While a die chops the waste edge off a 1.5 mm steel strip, something must keep that edge from wandering sideways. The strip comes down from 58 mm above the die face 40 times a minute.

The guide sits on a hardened die block, over a slot 29 mm long in the feed direction, 16.02 mm wide and 6.5 mm deep. From the slot's middle, the strip's nominal edge runs parallel to the slot at 13.5 mm. An M8 thread lies on the same axis, in the plate under the 35 mm thick block. A stripper plate comes down around the guide with a window from -19 to 15 mm along the feed and ±15 mm across it. In the shut die that plate's back is 26.5 mm above the die face. The load is only the rub of the oily edge. One is needed each year.

A rubbing strip edge calls for a hard face, and the slot for an accurate tongue. The block is milled from O1, hardened and ground flat. The tongue is then wire cut, measured from the face that guides the strip, so hardening can't spoil the distance between them.

The block is 26 × 26 mm and 23 mm high, which fits the stripper's window and stays below its back. Its guiding face stands 13 mm from the slot's middle, so the strip has 0.5 mm of play. A 3 mm chamfer on the top edge leads in a strip that comes down off line.

The tongue is 16 mm wide and 6 mm high. It has 0.01 mm of play a side and keeps the block from turning on its single screw. Undercuts at its root, 0.4 mm deep, let the block seat flat. Their corner radius is 0.3 mm, which ends 7.9 mm from the tongue's middle, and the slot's edge lies at 8.01 mm. A 0.5 mm radius would run out at 8.1 mm, and a sharp edge of the slot would then hold the block up by about 0.01 mm. The M8 head is sunk 2 mm.

The part in build123d (millimetres):

```python
"""Carrier guide. Keeps the rear carrier in line while it is chopped. Its tongue sets it to the strip's edge and keeps it from turning."""

import functools
from build123d import *

UNDERCUT_W, UNDERCUT, UNDERCUT_R = 2, 0.4, 0.3  # width, depth and corner radius of the undercuts at the tongue's root; the radius ends short of the slot's edge
PITCH = 108
GUIDE_BLOCK = (26, 26, 23)
GUIDE_LEAD = 3
TONGUE_W = 16
TONGUE_H = 6
METRIC = {4: (0.7, 4.5, 7, 3, 8), 5: (0.8, 5.5, 8.5, 4, 10), 6: (1, 6.6, 10, 5, 11), 8: (1.25, 9, 13, 6, 15),
          10: (1.5, 11, 16, 8, 18), 12: (1.75, 13.5, 18, 10, 20), 20: (2.5, 22, 30, 17, 33)}
SINK = 2  # heads lie so far under the face
SEAT_R = 0.75
BASE = (Align.CENTER, Align.CENTER, Align.MIN)


@functools.cache
def rounded(corners, radius, grow):
    with BuildSketch(mode=Mode.PRIVATE) as sketch:
        turning = sum(a[0] * b[1] - a[1] * b[0] for a, b in zip(corners, corners[1:] + corners[:1]))
        Polygon(*[c[:2] for c in corners[::1 if turning > 0 else -1]], align=None)
        radii = [(*c, radius)[2] for c in corners]
        for r in sorted(set(radii) - {0}):
            fillet([sketch.vertices().sort_by_distance((*c[:2], 0))[0] for c, own in zip(corners, radii) if own == r], r)
        if grow:
            offset(amount=grow)
    return sketch.sketch


def profile(corners, radius=0, grow=0):
    """The face inside corners (x, y) or (x, y, radius), widened by grow a side."""
    return rounded(tuple(corners), radius, grow)


def bores(places, d, z0, z1):
    if places:
        with Locations(*[(x, y, min(z0, z1)) for x, y in places]):
            Cylinder(d / 2, abs(z1 - z0), align=BASE, mode=Mode.SUBTRACT)


def sunk(places, section):
    """Holes of a section in (radius, z)."""
    if places:
        hole = revolve(Plane.XZ * profile(section), Axis.Z, mode=Mode.PRIVATE)
        with Locations(*places):
            add(hole, mode=Mode.SUBTRACT)


def seats(places, d, face, floor):
    sunk(places, [(0, face), (d / 2, face), (d / 2, floor, SEAT_R), (0, floor)])


def cut_along_x(section):
    extrude(Plane.YZ * profile(section), 2 * PITCH, both=True, mode=Mode.SUBTRACT)


def beside_tongue(side):
    """What is cut away on one side of the carrier guide's tongue, in (y, z), with an undercut at the root."""
    flank, far, end = TONGUE_W / 2, GUIDE_BLOCK[1], -TONGUE_H - 1
    corners = [(far, 0), (flank - UNDERCUT, 0, UNDERCUT_R), (flank - UNDERCUT, UNDERCUT - UNDERCUT_W, UNDERCUT_R), (flank, -UNDERCUT_W), (flank, end), (far, end)]
    return [(side * y, *rest) for y, *rest in corners]


long, wide, high = GUIDE_BLOCK
with BuildPart() as guide:
    with Locations((0, 0, -TONGUE_H)):
        Box(long, wide, TONGUE_H + high, align=BASE)
    chamfer(guide.edges().group_by(Axis.Z)[-1].sort_by(Axis.Y)[0], GUIDE_LEAD)
    for side in (-1, 1):
        cut_along_x(beside_tongue(side))
    bores([(0, 0)], METRIC[8][1], -TONGUE_H, high)
    seats([(0, 0)], METRIC[8][4], high, high - 8 - SINK)

result = guide.part
```
